An underwater vehicle is trimmed level in the pool by adding or leaving off small weights under its bow. Design one of them.

- It sits on the outside of a cylindrical hull of 95 mm radius, over a single blind M4 thread, 11.2 mm deep and square to the skin.
- Neighbouring threads follow at 40 to 42 mm along the hull, and each carries the same weight.
- In water each must pull down with 65 to 90 g.
- It comes off and goes on at the poolside with one tool, and must not turn on its screw.
- Hands and cables brush past it, so nothing may catch.
- Fresh water, dried between uses. 16 a year.

Steel packs the weight into a small block, and mild steel under paint is enough for fresh water. I mill it from bar in two set-ups.

The block is 38 mm along the hull, which leaves 2 mm to its neighbour at the 40 mm pitch, and 34 mm round it. At 9 mm thick over the screw it comes to about 11 cm³. That is 87 g in air and 76 g in water.

Its back is hollowed to the hull's 95 mm radius. A curved back can't turn on a curved hull without lifting, so one screw does. The M4 head sinks 4 mm into a counterbore and ends flush, with 5 mm of steel under it. Corners of 8 mm radius and a 2.5 mm chamfer round the top let hands and cables slide over.

CAD program (CadQuery, mm):

```python
"""Bow weight."""

import cadquery as cq

CLEAR = {2.5: 2.9, 3: 3.4, 4: 4.5}
COUNTERBORE = {3: 6.2, 4: 7.6}
HULL_D, HULL_L = 190, 600
HULL_R = HULL_D / 2
WEIGHT_T, WEIGHT_SEAT, WEIGHT_CORNER, WEIGHT_EDGE = 9, 5, 8, 2.5
BOW_WEIGHT = (38, 34)


def screw_seat(places, d, head_room):
    """A counterbore at the present places and a clearance hole below them."""
    return places.cboreHole(CLEAR[d], COUNTERBORE[d], head_room)


def hull_room(body):
    """Makes a fitting's back hollow to the hull."""
    hull = (
        cq.Workplane("YZ")
        .center(0, -HULL_R)
        .circle(HULL_R)
        .extrude(HULL_L / 2, both=True)
    )
    return body.cut(hull)


def make_weight(length, width):
    weight = (
        cq.Workplane("XY")
        .box(length, width, 2 * WEIGHT_T)
        .edges("|Z")
        .fillet(WEIGHT_CORNER)
        .faces(">Z")
        .edges()
        .chamfer(WEIGHT_EDGE)
    )
    weight = hull_room(weight)
    top = weight.faces(">Z").workplane(origin=(0, 0, WEIGHT_T))
    return screw_seat(top, 4, WEIGHT_T - WEIGHT_SEAT)


result = make_weight(*BOW_WEIGHT)
```
